On top of our stacker's housing, a white plastic cover has a large opening, and a painted steel deck shows through it. Between the cover's underside and the deck is a gap of 3 mm. We want a coloured border that fills this gap and hides the cover's cut edge.

Measure forward from the bulkhead at the back. The deck is nearly level, rising 3° toward the back, as far as a ridge at 95 mm. From there it slopes down by 27°, with a rounded ridge of 113 mm radius. It ends at 244 mm and is 690 mm wide, with rounded front corners. The cover's opening ends at 232 mm and is 666 mm wide. Aerials and a display tower stand on the deck within 240 mm of the centre line. The tower's foot reaches forward to 213 mm and is 250 mm wide there, with rounded corners.

It carries no load but gets wiped and knocked. Volume is 150 a year, indoors.

A border that only fills a gap and shows a colour needs no strength, so I take red ABS sheet. It is 3 mm thick, exactly the gap, and coloured right through, so scratches don't show white or grey.

The deck curves in one direction only. The border can therefore be routed flat, as one U-shaped piece, and bent hot over a simple form at the ridge. It must not be laser cut: ABS melts at the edge and gives off hydrogen cyanide. A moulded part would need a costly tool for 150 a year.

The outer edge follows the deck's own edge, 690 mm wide, and so runs about 12 mm under the cover along the sides and front. The cover's cut edge always lies on red, even if it sits a little off.

The inner edge is 570 mm wide. That shows a red band of 48 mm along each side and a narrow one, about 11 mm, at the front, and it stays clear of the aerials and tower, though by only about 1 mm at the front corners of the tower's foot. The back is open. Thin foam tape holds the trim on the deck, and the cover's free edge gives by the tape's thickness.

CAD program (CadQuery, mm):

```python
"""Deck trim, where it sits on the stacker: x = 0 is 140 mm behind the bulkhead's front face, forward is -x, and z is the height over the floor."""

import math
import cadquery as cq

T5 = 4.76
RAIL_D = 127
STAGGER = 8
INNER_X = -RAIL_D / 2
OUTER_X = INNER_X - STAGGER
MAST_FRONT = OUTER_X - RAIL_D / 2
CROWN_A = 13
RIDGE_X = -235
RIDGE_Z = 1410
RIDGE_R = 120
SLOPE_A = 27
DRAFT_A = 3
COVER_WALL = 3.6
TRIM_T = 3
TRIM_OUT = (-384, 345, 110)
TRIM_IN = (-362, 285, 95)
WALL_X = MAST_FRONT - T5


def sin(a):
    return math.sin(math.radians(a))


def cos(a):
    return math.cos(math.radians(a))


def tan(a):
    return math.tan(math.radians(a))


def roof_end(x, a, inset):
    """The end of a roof line at angle a, moved square to the roof."""
    return (x + inset * sin(a), RIDGE_Z + (x - RIDGE_X) * tan(a) - inset * cos(a))


def ridge_point(a, inset):
    """The point of the rounded ridge where the roof has angle a."""
    middle, half = (SLOPE_A + DRAFT_A) / 2, (SLOPE_A - DRAFT_A) / 2
    x = RIDGE_X + RIDGE_R * sin(middle) / cos(half)
    z = RIDGE_Z - RIDGE_R * cos(middle) / cos(half)
    r = RIDGE_R - inset
    return (x - r * sin(a), z + r * cos(a))


def on_slope(x, y, inset):
    """A workplane on the slope, with z outward."""
    a = SLOPE_A
    origin = (x, y, RIDGE_Z + (x - RIDGE_X) * tan(a) - inset / cos(a))
    return cq.Workplane(cq.Plane(origin=origin, xDir=(cos(a), 0, sin(a)), normal=(-sin(a), 0, cos(a))))


def nose(x, half, r):
    """A block with an outline like the housing's front, with parallel sides and its tip at x."""
    apex = -3 * half * (1 / cos(CROWN_A) - 1)
    knee = apex + half * tan(CROWN_A)
    side_x = knee + r * tan((90 - CROWN_A) / 2)
    knee_x, knee_y = side_x - r * cos(CROWN_A), half - r + r * sin(CROWN_A)
    tip_x, tip_y = 3 * half * (1 - cos(CROWN_A)), 3 * half * sin(CROWN_A)
    return (
        on_slope(x, 0, COVER_WALL)
        .moveTo(500, half)
        .lineTo(side_x, half)
        .tangentArcPoint((knee_x, knee_y), relative=False)
        .lineTo(tip_x, tip_y)
        .tangentArcPoint((tip_x, -tip_y), relative=False)
        .lineTo(knee_x, -knee_y)
        .tangentArcPoint((side_x, -half), relative=False)
        .lineTo(500, -half)
        .close()
        .extrude(200, both=True)
    )


TOP = COVER_WALL
BOTTOM = COVER_WALL + TRIM_T
MIDDLE_A = (SLOPE_A + DRAFT_A) / 2

trim = (
    cq.Workplane("XZ")
    .moveTo(*roof_end(WALL_X, DRAFT_A, TOP))
    .lineTo(*ridge_point(DRAFT_A, TOP))
    .threePointArc(ridge_point(MIDDLE_A, TOP), ridge_point(SLOPE_A, TOP))
    .lineTo(*roof_end(-420, SLOPE_A, TOP))
    .lineTo(*roof_end(-420, SLOPE_A, BOTTOM))
    .lineTo(*ridge_point(SLOPE_A, BOTTOM))
    .threePointArc(ridge_point(MIDDLE_A, BOTTOM), ridge_point(DRAFT_A, BOTTOM))
    .lineTo(*roof_end(WALL_X, DRAFT_A, BOTTOM))
    .close()
    .extrude(TRIM_OUT[1], both=True)
    .intersect(nose(*TRIM_OUT))
    .cut(nose(*TRIM_IN))
)

result = trim
```
